The body of a gantry's vertical ram. A gripper flange closes its lower end, and three ball blocks on the carriage guide it.

From the tube's lower end:

- Blocks, 97.4 long: the lowest block's centre travels from 400 to 1,120, the highest block's from 700 to 1,420.
- Above the blocks, stops 35 high sit on both sides, level with the top. Stops 55 high sit on both sides at the lower end. Each stop has four M6 screws, 32 mm apart across the tube and 17 mm along it.
- Front: a rail on a 5.5 mm pad, thirteen M8 screws from 340 at a pitch of 90.
- Right: a rack on a 5.5 mm pad, its holes in a row 27 mm forward of the middle: eleven M6 screws from 127.5 at a pitch of 125, and a 6 mm dowel at 815, whose hole is reamed through the rack's own once the rack is screwed on.
- Back: two connectors at 23, 15 mm either side of the middle, each needing a 25 mm hole. Their plate has two M4 screws at 46, 27 mm either side. The beam's face is 55 mm behind the axis, and 5 mm flags pass between: at 370 and 1,400, 25 mm toward the rack, and at 580 in the middle, each on two M4 screws 70 mm apart.
- Inside: an 8 mm hose and a 6 mm cable.
- Tool face 20 mm below the end; 50 kg, accelerated sideways at 2 m/s²; bending under 0.2 mm.
- 120 a year, indoors.

The ram has to be stiff, light and hollow, with flat faces for rail and rack. That is a box section: S235, 90 x 80 x 6, sawn, welded to its pads in a straight jig, straightened to 0.3 mm, ground on the pads from 6 to 5.5 mm, then drilled and tapped. 90 x 80 isn't a stock size, so the tube is made to order, some 180 m a year.

The highest block reaches 1,420 + 49 = 1,469 mm. With 35 mm of stops above it the tube needs 1,504 mm, and it is 1,510 mm long.

At its lowest, the tool face is 1,140 mm below the bottom block's centre. The payload's 100 N bends the tube 100 x 1,140³ / (3 x 210,000 x 2.07 x 10⁶) = 0.11 mm. The ram's own mass below that block, about 33 kg with rail, rack and flange, adds 0.03 mm, and the tube's give between the blocks 0.02 mm. That makes 0.16 mm, under the 0.2 mm allowed.

The back face is 40 mm from the axis, so flags of 5 mm pass 10 mm clear of the beam. The 78 x 68 mm bore takes hose and cable with room to bend toward the two 25 mm holes.

A 6 mm wall is short for an M8 thread. Wall and pad are tapped together, which gives 11.5 mm.

The part in build123d (millimetres):

```python
"""Ram tube."""

from math import cos, radians
from typing import NamedTuple
from build123d import *

DOWN = (0, 0, -1)
LEFT = (-1, 0, 0)
FORE = (0, -1, 0)
AFT = (0, 1, 0)
BOTH = (-1, 1)
PITCH = {3: 0.5, 4: 0.7, 6: 1, 8: 1.25, 10: 1.5, 12: 1, 16: 2}  # M12 is the sensors' fine thread
CLEARANCE = {3: 3.4, 4: 4.5, 6: 6.6, 8: 9, 10: 11}
COUNTERBORE = {3: (6, 3), 6: (11, 7), 8: (15, 9), 10: (18, 11)}  # diameter, depth
SUNK_HEAD = {4: (9, 2.5), 8: (18, 5)}  # ISO 10642: diameter, key
LEAD_IN = 0.5
RAIL_PITCH = 90
BLOCK_H = 45
BEAM_RISE = 965
WALL = 6  # of beam and ram
PAD_T = 5.5
Z_RANGE = (-20, 700)
SADDLE_T = 24.5
RAM_W, RAM_D, RAM_L, RAM_R = 90, 80, 1510, 8
Z_RAIL_START = 270
Z_RAIL_FIRST = 70
Z_RAIL_SCREWS = 13
Z_RACK_START, Z_RACK_BACK = 65, -35
FLANGE_T = 19.5
TOOL_SOCKET_X, TOOL_SOCKET_Z, TOOL_PORT = (-15, 15), 23, 25  # signal and air, on the ram's back, where they stay under the beam
TOOL_PLATE_SCREWS = (54, 23)
LOWER_STOP, UPPER_STOP = (46, 80, 55), (49, 110, 35)
STOP_SCREWS = (32, 17)
Z_OVERTRAVEL = (40, 30)
FLAG_L = 100
FLAG_SCREWS = 70
Z_SENSORS, Z_HOME = [(25, 330), (25, 50), (0, 190)], 600
HELIX = 19.528
RACK_DOWEL = 750  # one pin takes the thrust


class Drive(NamedTuple):
    module: float  # helical rack and pinion
    teeth: int
    face: float
    rack: float  # side of the rack's square section
    rack_length: float
    rack_hole: tuple  # screw, dowel, distance from the back
    rack_screws: tuple  # first, pitch, count
    felt: int  # teeth of the oiling pinion
    plate: tuple  # length, rear edge, front edge
    clamps: tuple  # x, and the two y of the clamping screws
    reducer: float  # diameter
    stack: tuple  # lengths of output housing, ring gear, neck and motor adapter
    nose: tuple  # pilot diameter, length
    bolt: int  # into the reducer, and through the motor's flange
    gear: float  # module of the planetary stage
    frame: float  # motor flange
    motor_pcd: float
    motor_pilot: float
    body: tuple  # width, length with the flange
    cap: tuple  # diameter, length
    shaft: tuple  # diameter, length
    bearing: tuple
    iron: tuple  # the stator's stack: start, length, outside, bore
    brake: float  # length
    plugs: tuple  # power and encoder: y, z, height of the socket, way that the cable leaves
    torque: tuple  # N m, rated and peak

    @property
    def radius(self):
        return pitch_radius(self.module, self.teeth)

    @property
    def pitch_line(self):
        return self.rack - self.module

    @property
    def height(self):
        return sum(self.stack)


Z = Drive(2, 24, 25, 24, 1375, (6, 6, 8), (62.5, 125, 11), 24, (180, -71, 74), (72, -42, 53), 94, (25, 30, 32, 32), (70, 35), 6, 0.6,
          90, 100, 80, (84, 130), (104, 30), (16, 35), (17, 40, 12), (25, 54, 76, 47), 26, ((0, 115, 8, AFT), (-14, 146, 8, AFT)), (3.18, 9.5))


def pitch_radius(module, teeth):
    return module * teeth / (2 * cos(radians(HELIX)))


def facing(at, z, x=None):
    return Plane(at, x_dir=x, z_dir=z).location


def grid(dx, dy, z=0):
    return [(i * dx / 2, j * dy / 2, z) for i in BOTH for j in BOTH]


RAM_FOOT = FLANGE_T
BEAM_TOP = RAM_FOOT + BEAM_RISE
SADDLE_TOP = BEAM_TOP + PAD_T + BLOCK_H + SADDLE_T
Z_FLAGS = [(SADDLE_TOP + z - RAM_FOOT - trip + side * FLAG_L / 2, x)
           for (x, z), trip, side in zip(Z_SENSORS, (Z_RANGE[0] + Z_OVERTRAVEL[0], Z_RANGE[1] - Z_OVERTRAVEL[1], Z_HOME), (1, -1, -1))]


class Holes(NamedTuple):
    kind: str  # tapped, clear, counterbored, countersunk, reamed or drilled
    d: float  # the screw's, the pin's or the hole's
    way: tuple
    at: list  # their mouths
    depth: float
    blind: bool = False
    bore: tuple = None  # a counterbore other than the usual one

    @property
    def counterbore(self):
        return self.bore or COUNTERBORE[self.d]

    @property
    def core(self):
        return round(self.d - (PITCH[self.d] if self.kind == "tapped" else 0.2) + 0.01, 1)

    @property
    def mouths(self):
        return [facing(at, -Vector(self.way)) for at in self.at]


def drill(table):
    for h in table.values():
        with Locations(*h.mouths):
            if h.kind == "counterbored":
                CounterBoreHole(CLEARANCE[h.d] / 2, h.counterbore[0] / 2, h.counterbore[1], h.depth)
            elif h.kind == "countersunk":
                CounterSinkHole(CLEARANCE[h.d] / 2, SUNK_HEAD[h.d][0] / 2, h.depth, 90)
            elif h.kind == "reamed" and h.blind:
                CounterSinkHole(h.d / 2, h.d / 2 + LEAD_IN, h.depth, 90)
                Hole(h.core / 2, h.depth + 0.5)
            else:
                Hole((CLEARANCE[h.d] if h.kind == "clear" else h.d) / 2, h.depth)
            if h.kind == "tapped" and h.blind:
                Hole(h.core / 2, h.depth + 3 * PITCH[h.d])


def rail_spots(first, count):
    return [first + RAIL_PITCH * k for k in range(count)]


def rack_holes(d):
    (first, pitch, count), (screw, dowel, back) = d.rack_screws, d.rack_hole
    return {"screws": Holes("counterbored", screw, DOWN, [(first + pitch * k, -back, d.rack) for k in range(count)], d.rack),
            "dowel": Holes("reamed", dowel, DOWN, [(RACK_DOWEL, -back, d.rack)], d.rack)}


def rack_pad_holes(d):
    return {job: Holes(kind, h.d, DOWN, [(x, y, PAD_T) for x, y, _ in h.at], PAD_T)
            for (job, h), kind in zip(rack_holes(d).items(), ("tapped", "reamed"))}


Z_RAIL_SPOTS = rail_spots(Z_RAIL_START + Z_RAIL_FIRST, Z_RAIL_SCREWS)
TOOL_PLATE_SPOTS = [(s * TOOL_PLATE_SCREWS[0] / 2, TOOL_PLATE_SCREWS[1]) for s in BOTH]
RAM_HOLES = {
    "tool sockets": Holes("drilled", TOOL_PORT, FORE, [(x, RAM_D / 2, TOOL_SOCKET_Z) for x in TOOL_SOCKET_X], WALL),
    "tool plate": Holes("tapped", 4, FORE, [(x, RAM_D / 2, TOOL_SOCKET_Z + z) for x, z in TOOL_PLATE_SPOTS], WALL),
    "rail": Holes("tapped", 8, AFT, [(0, -RAM_D / 2, z) for z in Z_RAIL_SPOTS], WALL),
    **{f"rack {job}": h._replace(way=LEFT, at=[(RAM_W / 2, Z_RACK_BACK - y, Z_RACK_START + x) for x, y, _ in h.at], depth=WALL) for job, h in rack_pad_holes(Z).items()},
    **{f"stops {side}": Holes("tapped", 6, (-side, 0, 0), [(side * RAM_W / 2, y, level + z) for level in (LOWER_STOP[2] / 2, RAM_L - UPPER_STOP[2] / 2) for y, z, _ in grid(*STOP_SCREWS)], WALL)
       for side in BOTH},
    "flags": Holes("tapped", 4, FORE, [(x, RAM_D / 2, z + s * FLAG_SCREWS / 2) for z, x in Z_FLAGS for s in BOTH], WALL)}

with BuildPart() as tube:
    with BuildSketch():
        RectangleRounded(RAM_W, RAM_D, RAM_R)
        RectangleRounded(RAM_W - 2 * WALL, RAM_D - 2 * WALL, RAM_R - WALL, mode=Mode.SUBTRACT)
    extrude(amount=RAM_L)
    drill(RAM_HOLES)

result = tube.part
```
